In the forearm drive of a welding robot, a motor pinion must turn the hollow input shaft of a strain wave reducer. The pinion has 32 teeth of module 1.25 at 20°, 50 mm from the shaft's axis; measured from the shaft's end face, its teeth run from 1.5 mm behind to 11.5 mm ahead. The shaft is 42 mm across, with six M3 threads on a 35.5 mm circle in that face, and a cable liner of 25 mm passes through the middle and must not be touched. There is room for a radius of 45 mm, from 6 mm behind the face to 11.5 mm ahead of it. Peak torque is 2.8 N m, at up to 3,500 rpm in grease and in both directions, and 1,000 a year are wanted.

Centres of 50 mm and a 32-tooth pinion leave 2 × 50 / 1.25 − 32 = 48 teeth, a ratio of 1.5.

Strength is no issue: 2.8 N m at a 30 mm radius is 93 N on a tooth. Wear at 3,500 rpm is, so the gear is hobbed in 16MnCr5 and case-hardened. The flanks stay as quenched. Hardening moves them slightly, so the teeth are cut 0.05 mm thin to keep the mesh free.

The rim is 11 mm wide and reaches 2 mm back over the shaft's end. That short recess, 42 mm across, is the pilot; it is ground last, true to the teeth, so that the gear runs round on the shaft. In a plain inner corner the grinding wheel would leave a small radius, which can keep the shaft's end from seating on the web. A groove 0.5 mm wide and 0.3 mm deep, turned before hardening, therefore ends the wall at the web, and the wheel runs out in it. A groove in the web's back face wouldn't do, as the wheel has to stop short of the web. Groove and 0.5 mm lead-in leave 1 mm of the 2 mm recess to centre the gear.

A 5 mm web takes the six screws. It lies 4 mm below the front of the rim, which hides the 3 mm heads and leaves 2.5 mm to the end of the room. The 28 mm bore clears the liner by 1.5 mm all round.

The part in CadQuery (millimetres):

```python
"""Roll gear."""

import math
import cadquery as cq

LEAD_IN = 0.5  # chamfer of seats and spigots
CLEAR = {3: 3.4, 4: 4.5, 5: 5.5, 6: 6.6, 8: 9, 10: 11, 12: 13.5}
ROLL_IN_D = 42
ROLL_IN_CIRCLE = 35.5
ROLL_GEAR = (1.25, 48, -2, 9)  # module, teeth, z0, z1
BACKLASH = 0.04  # of the module, on each gear
ROLL_GEAR_WEB = 5
RELIEF_W, RELIEF_D = 0.5, ROLL_IN_D + 0.6  # groove at the pilot's inner end, in which the grinding wheel runs out


def toothed(module, teeth, z0, z1):
    """A 20 degree involute gear, with a tooth on +X."""
    r, alpha = module * teeth / 2, math.radians(20)
    base, root, tip = r * math.cos(alpha), r - 1.25 * module, r + module
    middle = 0.6 * root + 0.4 * tip

    def flank(k, side, radius):
        roll = math.acos(min(base / radius, 1))
        half = (math.pi / 2 - BACKLASH) / teeth + math.tan(alpha) - alpha - math.tan(roll) + roll
        angle = math.tau * k / teeth + side * half
        return radius * math.cos(angle), radius * math.sin(angle)

    outline = cq.Workplane("XY", origin=(0, 0, z0)).moveTo(*flank(0, -1, root))
    for k in range(teeth):
        if k:
            outline = outline.lineTo(*flank(k, -1, root))
        outline = (
            outline.threePointArc(flank(k, -1, middle), flank(k, -1, tip))
            .lineTo(*flank(k, 1, tip))
            .threePointArc(flank(k, 1, middle), flank(k, 1, root))
        )
    return outline.close().extrude(z1 - z0)


module, teeth, z0, z1 = ROLL_GEAR
bore_r, pilot_r, recess_r = 28 / 2, ROLL_IN_D / 2, 44 / 2
tip_r = module * (teeth + 2) / 2
over = 1  # the blank's end chamfers run on past the tooth tips

# The half section (radius, z), with a chamfer on each square outer corner
ROLL_GEAR_BLANK = [
    (bore_r, LEAD_IN),
    (bore_r + LEAD_IN, 0),
    (RELIEF_D / 2, 0),
    (RELIEF_D / 2, -RELIEF_W),
    (pilot_r, -RELIEF_W),
    (pilot_r, z0 + LEAD_IN),
    (pilot_r + LEAD_IN, z0),
    (tip_r - LEAD_IN, z0),
    (tip_r + over, z0 + LEAD_IN + over),
    (tip_r + over, z1 - LEAD_IN - over),
    (tip_r - LEAD_IN, z1),
    (recess_r + LEAD_IN, z1),
    (recess_r, z1 - LEAD_IN),
    (recess_r, ROLL_GEAR_WEB),
    (bore_r + LEAD_IN, ROLL_GEAR_WEB),
    (bore_r, ROLL_GEAR_WEB - LEAD_IN),
]

blank = cq.Workplane("XZ").polyline(ROLL_GEAR_BLANK).close().revolve(360, (0, 0, 0), (0, 1, 0))

screw_holes = (
    cq.Workplane("XY", origin=(0, 0, -1))
    .polarArray(ROLL_IN_CIRCLE / 2, 0, 360, 6)
    .circle(CLEAR[3] / 2)
    .extrude(ROLL_GEAR_WEB + 2)
)

result = blank.intersect(toothed(*ROLL_GEAR)).cut(screw_holes)
```
